In a robot's wrist a pinion drives the output gear, and their play must be set to 0.04 mm at assembly, whatever the casting's tolerance. The pinion shaft's two bearings sit in a sleeve that makes this possible. Heights z are in mm from the wrist centre.
- Housing: 22 mm reamed bore, open above, with a shoulder at z −89; the lowest 0.5 mm, which the reamer doesn't reach, is 21.5 mm wide. The bore's axis stands 0.3 mm beside the pinion's nominal axis, square to the line between the gears' centres.
- Lower bearing: 10 × 19 × 5, at the shoulder.
- Upper bearing: 8 × 16 × 4 with a flange 18 × 1, whose underside is at z −24.5 and takes thrust downward.
- Two M4 set screws, 7 mm apart, come at z −50 from the side on which the pinion's nominal axis lies, square to the line between the gears' centres.
- Peak bearing loads: 500 N below, 440 N above.

Turning an eccentric sleeve moves the pinion toward or away from the gear. The bearing seats are therefore bored 0.3 mm off the outside's axis. From the middle position a turn of 10° shifts the pinion by 0.3 × sin 10° ≈ 0.05 mm, which changes the play by about 0.04 mm: fine enough to set by hand.

The sleeve is turned from C45 bar to 21.98 mm, a close slide in the housing, and is 64.5 mm long. A 16.02 mm bore runs right through and seats the upper bearing, whose flange rests on the end face. The 19 mm seat is bored from below in the same set-up, so both bearings are in line. The wall beside it is 1.2 mm on the thin side, and less at the tapered end, which steel allows where aluminium would be doubtful.

A flat 1.5 mm deep meets the two set screws. Easing one and tightening the other turns the sleeve, and both together lock it.

The part in OpenSCAD (millimetres):

```openscad
// Pinion cartridge.

$fn = 96;

LEAD_IN = 0.5;  // chamfer at the mouth of a bore
SLIP = 0.02;
CARTRIDGE_D = 22;
CARTRIDGE_END = -89;
ECCENTRIC = 0.3;
// one at each end of the cartridge, hard by its gear
PINION_BEARING = [10, 19, 5];
MITRE_BEARING = [8, 16, 4];
MITRE_BEARING_FLANGE = [18, 1];
CARTRIDGE_SCREW_Z = -50;
MITRE_BACK = 23;
SHIM = [8.1, 10, 0.5];
MITRE_SEAT = -MITRE_BACK - SHIM[2];
CARTRIDGE_TOP = MITRE_SEAT - MITRE_BEARING_FLANGE[1];
CARTRIDGE_R = CARTRIDGE_D / 2 - 0.01;
CARTRIDGE_FLAT = 1.5;
CARTRIDGE_OUT = [
    [CARTRIDGE_R - 0.35, CARTRIDGE_END],
    [CARTRIDGE_R, CARTRIDGE_END + 2],
    [CARTRIDGE_R, CARTRIDGE_TOP - 0.3],
    [CARTRIDGE_R - 0.3, CARTRIDGE_TOP],
];
eps = 0.5;

module mitre_bearing_seat() {
    translate([0, 0, CARTRIDGE_END - eps])
        cylinder(d = MITRE_BEARING[1] + SLIP, h = CARTRIDGE_TOP - CARTRIDGE_END + 2 * eps);
}

module pinion_bearing_seat() {
    r = PINION_BEARING[1] / 2;
    depth = PINION_BEARING[2] + 0.5;
    translate([0, 0, CARTRIDGE_END])
        rotate_extrude()
            polygon([
                [0, -eps],
                [r + LEAD_IN + eps, -eps],
                [r, LEAD_IN],
                [r, depth],
                [0, depth],
            ]);
}

module flat() {
    translate([-CARTRIDGE_R - eps, -12, CARTRIDGE_SCREW_Z - 2.1])
        cube([CARTRIDGE_FLAT + eps, 24, 4.2]);
}

module cartridge() {
    difference() {
        rotate_extrude()
            polygon(concat([[0, CARTRIDGE_END]], CARTRIDGE_OUT, [[0, CARTRIDGE_TOP]]));
        translate([-ECCENTRIC, 0, 0]) {
            mitre_bearing_seat();
            pinion_bearing_seat();
        }
        flat();
    }
}

cartridge();
```
